We need a tread for the drive wheels of a robotic mower, 12,000 a year. It must grip wet grass on 40% slopes, along and across the slope, and live outdoors.

The wheel's rim is 183 mm across, between 3 and 36 mm in from the outer face. Ten keys stand on it, 4 mm wide and 1.5 mm high at the outer end, and 3 mm wide and 1.4 mm high at the inner end. At the outer face the rim has a flange 188 mm across and 3 mm thick. At its inner end a screwed ring, reaching in to a radius of 71 mm, leaves a gap of 1.7 mm to clamp something in.

The wheel must roll on a radius of 108 mm, inside an arch of 112 mm radius. Peak torque is 5.3 N m. Dealers replace worn treads, so nothing may be bonded.

EPDM stands sun and water, and pressing it in a two-part mould gives lugs and inner lip at once.

Without glue, the tread holds in three ways. It is moulded 2 mm under the rim's radius, a stretch of about 2%, so it grips. Ten slots take the keys: 5.3 N m at 91.5 mm is 58 N, or 6 N a key. A lip 2 mm thick hooks behind the rim's inner end, where the ring squeezes it by 0.3 mm, so a side load cannot peel it off.

As moulded, the body is 98.2 mm in radius, and 18 tapered lugs reach 106.2 mm. They are 6.5 mm thick where they leave the body and 2.4 mm at the tip, so they bite into turf. Lugs across the wheel do little against sliding down a slope sideways. So a short ridge runs round the wheel through every second lug, and braces it too.

The tread grows once it is on the wheel. The rim pushes the bore out by 2 mm and the body thins by only 0.2 mm, so lugs moulded at 108 mm would reach 109.8 mm: 1.8 mm over the rolling radius, and 2.2 mm from the arch. So body, lugs and ridges are moulded 1.8 mm smaller in radius, and on the wheel the lugs reach 108 mm, 4 mm from the arch. The step that fits over the rim's flange is moulded at 92.8 mm in radius; at 94.6 mm nothing would be left of the edge round it, which ends at 94.2 mm. Stretched, the step lies at 94.7 mm and still clears the flange by 0.7 mm. The slots come in by 1.8 mm as well, to 91.3 mm at the outer end, or they would cut 0.3 mm in under that edge. Stretched, they clear the tops of the keys by 0.3 mm.

The model, in CadQuery:

```python
"""Tread. Its origin is the middle of the wheel's outer face, and z points outward. It is stretched over the rim."""

import cadquery as cq

WALL = 3
AXLE_Z = 108
DISC_R = 94
RIM_R = 91.5
WHEEL_WIDTH = 38
TREAD_R = 100
LUGS, LUG_PHASE = 18, 1.5
WHEEL_KEYS, TREAD_STRETCH = 10, 2  # the tread is moulded so much under the rim's radius
TREAD_GROWTH = 1.8  # the rim pushes the tread's outside out so much, so it is moulded so much smaller in radius


def rim_key(root, grow=0.0):
    """The slot for one of the rim's keys, as moulded, from the radius root outward."""
    depth = RIM_R - TREAD_GROWTH + grow - root
    return (
        cq.Workplane("XY", origin=(0, 0, 2 - WHEEL_WIDTH))
        .moveTo(root, 0)
        .rect(depth + 1, 2 * (1.5 + grow), centered=(False, True))
        .workplane(offset=WHEEL_WIDTH - 2 - WALL)
        .moveTo(root, 0)
        .rect(depth + 1.5, 2 * (2 + grow), centered=(False, True))
        .loft(ruled=True)
    )


end, middle = -WHEEL_WIDTH, -WHEEL_WIDTH / 2
flange, body, tip = DISC_R - TREAD_GROWTH, TREAD_R - TREAD_GROWTH, AXLE_Z - TREAD_GROWTH  # radii on the wheel, brought in for the mould
lug = (
    cq.Workplane("YZ", origin=(flange + 1, 0, middle))
    .rect(2 * 4.5, WHEEL_WIDTH - 2 * 0.6)
    .workplane(offset=tip - (flange + 1))
    .rect(2 * 1.2, WHEEL_WIDTH - 2 * 3)
    .loft(ruled=True)
)
spur = (
    cq.Workplane("YZ", origin=(body - 2, 0, middle))
    .rect(2 * 12, 2 * 2.6)
    .workplane(offset=(tip - 0.2) - (body - 2))
    .rect(2 * 3.5, 2 * 1.2)
    .loft(ruled=True)
)
key = rim_key(RIM_R - TREAD_STRETCH - 1, 0.1)

tread = (
    cq.Workplane("XZ")
    .polyline([
        (RIM_R - TREAD_STRETCH, -WALL),
        (flange + 0.6, -WALL),
        (flange + 0.6, -1.2),
        (flange + 2, -1.2),
        (body, -6),
        (body, end + 6),
        (flange + 2, end),
        (RIM_R - 6, end),
        (RIM_R - 6, end + 2),
        (RIM_R - TREAD_STRETCH - 0.4, end + 2),
    ])
    .close()
    .revolve(360, (0, 0, 0), (0, 1, 0))
)
for k in range(LUGS):
    tread = tread.union(lug.rotate((0, 0, 0), (0, 0, 1), LUG_PHASE + 360 * k / LUGS))
for k in range(0, LUGS, 2):
    tread = tread.union(spur.rotate((0, 0, 0), (0, 0, 1), LUG_PHASE + 360 * k / LUGS))
for k in range(WHEEL_KEYS):
    tread = tread.cut(key.rotate((0, 0, 0), (0, 0, 1), 360 * (k + 0.5) / WHEEL_KEYS))

result = tread
```
